A UAV's hollow foam wing is open underneath, and this piece closes it after the wiring is laid.

Datum: middle of the leading edge, on the underside; y aft. Both sides are alike.

- Hollows lie between y 11 and 136, out to x 502. Within x ±40 they start at y 28. In front of the aileron they end at y 105, and from x 341 to 379 at y 114.
- The underside is flat to x 289, rises on a 2,800 mm radius to x 455, then on 320 mm.
- The skin must lie flush in a 1 mm deep seat and be glued on at least 1.5 mm of foam all round.
- Keep clear: the aileron's bay, x 288 to 456 behind y 119.5; screw bushes, 5.5 mm wide, at x 34.5, y 19.
- Servos stay reachable through pockets at x 341 to 376, y 50 to 83.
- A 3 mm tongue, 57 mm wide, passes through at y 115.
- Servo plugs are drawn out at x 0, y 80; they are about 8 × 3 mm.
- Lightest possible; 100 a year.

The skin closes the wing's section against twist and carries only air loads between ribs, so 1 mm foam sheet is enough. It is cut flat by laser and curved warm over a form, so that it lies in the rising tips without pulling on the glue.

One piece runs from tip to tip, out to x ±505 and from y 9 to 138. That laps at least 1.5 mm onto the foam around the hollows. In front of each aileron it steps forward to y 116.5, which leaves 3 mm between skin and bay. At the root it starts at y 25, behind the bushes.

Windows of 36.5 × 34 mm leave the servos open, about 1 mm larger than their pockets at the sides. A slot of 61 × 4.3 mm clears the tongue, and a 16 mm hole lets a plug through at any angle. Outline corners have 2 mm radii, so that the routed seat can match them.

The part in build123d (millimetres):

```python
"""Wing skin."""

import math
from build123d import *

SIDES = (1, -1)  # left, right
SMALL_R = 1.6
WING_OPENING = (58, 130)
PLY = 3
SPAN = 1070
CHORD = 155
FLAT_TO, BLEND_R, TIP_FROM, TIP_R = 289, 2800, 455, 320  # flat, a long sweep, and the curl of the tip
BAY = (11, 136)
SKIN = 1
SKIN_LAP = 3
REBATE_R = 0.5  # at the foot of the skin's rebate, which stands as far off the skin
TONGUE_Y = 115
TONGUE_RIB = 10
LUG_PLAY = (0.5, 0.2)
BAYS = [(-40, 40, 28, TONGUE_Y - TONGUE_RIB / 2), (-40, 40, TONGUE_Y + TONGUE_RIB / 2, BAY[1]), (43, 98.5, *BAY), (101.5, 190, *BAY), (193, 283, *BAY), (286, 338, BAY[0], 105),
        (341, 379, BAY[0], 47), (341, 379, 86.5, 114), (382, 458, BAY[0], 105), (461, 502, *BAY)]
LEAD_WAY = 80
LEAD_HOLE = 16
WING_SCREW_X, WING_SCREW_Y = 34.5, 19
AILERON_X = 372
AILERON_LONG = 165
AILERON_HINGE = 120
WING_SERVO_Y = 72
SERVO_CASE = (22.8, 12.2)
SERVO_AXIS = 6.1
SERVO_DOWN = 15.9
SERVO_EARS = 32.3
ARM_TOP = 15
ARM_THICK = 1.5
SERVO_MID = SERVO_AXIS - SERVO_CASE[0] / 2
ROD_ASIDE = 2.6


def outline(*corners):
    """A face through corners (x, y) or (x, y, radius)."""
    with BuildSketch() as sketch:
        Polygon(*[c[:2] for c in corners], align=None)
        for x, y, radius in (c for c in corners if len(c) > 2):
            fillet(sketch.vertices().sort_by_distance((x, y, 0))[0], radius)
    face = sketch.face()
    return face if face.normal_at().Z > 0 else -face


def both_sides(corners):
    return [*corners, *[(-x, *rest) for x, *rest in corners[::-1]]]


def rise(x):
    """Height of the wing's underside: flat, a long sweep past the aileron, and curling up to the tip."""
    sweep = min(max(abs(x), FLAT_TO), TIP_FROM) - FLAT_TO
    start = TIP_R * (TIP_FROM - FLAT_TO) / BLEND_R
    curl = max(abs(x) - TIP_FROM, 0) + start
    return BLEND_R - math.sqrt(BLEND_R**2 - sweep**2) + math.sqrt(TIP_R**2 - start**2) - math.sqrt(TIP_R**2 - curl**2)


ARM_MID = ARM_TOP - ARM_THICK / 2


def oblong(y0, y1, z0, z1, *radius):
    return [(y0, z0, *radius), (y1, z0, *radius), (y1, z1, *radius), (y0, z1, *radius)]


def under_wing(low, high, plan, half=SPAN / 2):
    """What lies between two heights above the wing's underside, within a plan."""
    with BuildPart() as sheet:
        with BuildSketch(Plane.XZ.offset(50)):
            with BuildLine():
                for z in (low, high):
                    at = lambda x: (x, rise(x) + z)
                    Line(at(-FLAT_TO), at(FLAT_TO))
                    for side in SIDES:
                        for start, end in ((FLAT_TO, TIP_FROM), (TIP_FROM, half)):
                            ThreePointArc(*(at(side * x) for x in (start, (start + end) / 2, end)))
                for side in SIDES:
                    Line((side * half, rise(half) + low), (side * half, rise(half) + high))
            make_face()
        extrude(amount=-(CHORD + 100))
        extrude(plan, amount=60, both=True, mode=Mode.INTERSECT)
    return sheet.part


def skin_corners(gap=0):
    """The plan of the lower skin, clear of the ailerons and the screw bushes at the root"""
    front, back, end = BAY[0] - SKIN_LAP + 1 - gap, BAY[1] + SKIN_LAP - 1 + gap, BAYS[-1][1] + SKIN_LAP + gap
    inner, outer, beam = AILERON_X - AILERON_LONG / 2 - 4 + gap, AILERON_X + AILERON_LONG / 2 + 4 - gap, AILERON_HINGE - 3.5 + gap
    root, screws = WING_SCREW_X + 7 - gap, WING_SCREW_Y + 6 - gap
    return both_sides([(root, screws, 2), (root, front, 2), (end, front, 2), (end, back, 2), (outer, back, 2), (outer, beam, 2), (inner, beam, 2), (inner, back, 2)])


def servo_pocket():
    """Middle and sizes of an aileron servo's pocket on the left panel"""
    inboard, outboard = -ARM_MID - SERVO_DOWN - 0.8, ROD_ASIDE + 1
    return ((inboard + outboard) / 2, WING_SERVO_Y + SERVO_MID), (outboard - inboard, SERVO_EARS + 0.6)


def tongue_slot(gap=0):
    """Plan of the wing's slot for its tongue."""
    x, y = WING_OPENING[0] / 2 - LUG_PLAY[0] + SMALL_R - 0.1 + gap, PLY / 2 + 0.15 + gap
    return oblong(-x, x, TONGUE_Y - y, TONGUE_Y + y, SMALL_R)


def skin_windows():
    """Corners of the skin's windows under the two servos and round the tongue"""
    (x, y), (long, wide) = servo_pocket()
    return [oblong(side * (AILERON_X + x) - long / 2 - 1, side * (AILERON_X + x) + long / 2 + 1, y - wide / 2 - 0.5, y + wide / 2 + 0.5, 1) for side in SIDES] + [tongue_slot(REBATE_R)]


with BuildPart() as skin:
    add(under_wing(0, SKIN, outline(*skin_corners())))
    with BuildSketch():
        add([outline(*window) for window in skin_windows()])
        with Locations((0, LEAD_WAY)):
            Circle(LEAD_HOLE / 2)
    extrude(amount=30, both=True, mode=Mode.SUBTRACT)

result = skin.part
```
